The release solenoids of a vacuum breaker each need an end piece that closes the magnetic circuit between the fixed core and a U-shaped steel yoke, and holds the core when the plunger strikes it. The yoke's legs are 3 mm thick, 32 mm wide and 26 mm apart, and each has a notch 26 mm wide and 5.6 mm deep at its end, between lugs that can be staked over; the core is 12 mm across and stands in the middle, with an 8 mm spigot 4 mm long. All must stay within the solenoid's 32 × 32 mm section, indoors, for 20,000 short pulses, and two solenoids in each mechanism make 3,000 pieces a year.

Flux has to cross from the core to both legs, so the piece is a solid plate of soft S235, 4 mm thick. It is laser-cut, reamed for the core and zinc plated.

- At the core's edge the flux has π × 12 × 4 = 151 mm² to pass through, against at most 113 mm² in the core itself, so the plate isn't the bottleneck.
- Two tenons, 25.8 mm wide, reach through the legs' notches to the full 32 mm. They give the flux a path into each leg and leave the lugs something to be staked over, so no screws are needed.
- Between the legs the plate is 25.8 mm wide, 0.2 mm less than the gap, so it drops in over the coil.
- The 8 mm hole takes the core's spigot as a press fit. The core's shoulder bears on the inner face, so the plunger's blow goes into the plate and the staked lugs and doesn't load the press fit.

CAD program (FreeCAD, mm):

```python
"""Solenoid head."""

import FreeCAD as App
import Part
from FreeCAD import Vector

END_PLAY = 0.2
COIL_BOX = 32
COIL_L = 62
YOKE = 3
HEAD_L = 4
TENON = 26
CORE_SPIGOT = 8
HEAD_WIDE = COIL_BOX - 2 * YOKE - END_PLAY


def block(x, y):
    return Part.makeBox(x, y, HEAD_L, Vector(-x / 2, -y / 2, COIL_L - HEAD_L))


head = block(COIL_BOX, HEAD_WIDE).fuse(block(TENON - END_PLAY, COIL_BOX)).removeSplitter()
head = head.cut(Part.makeCylinder(CORE_SPIGOT / 2, HEAD_L + 2, Vector(0, 0, COIL_L - HEAD_L - 1)))

result = head
Part.show(result)
```
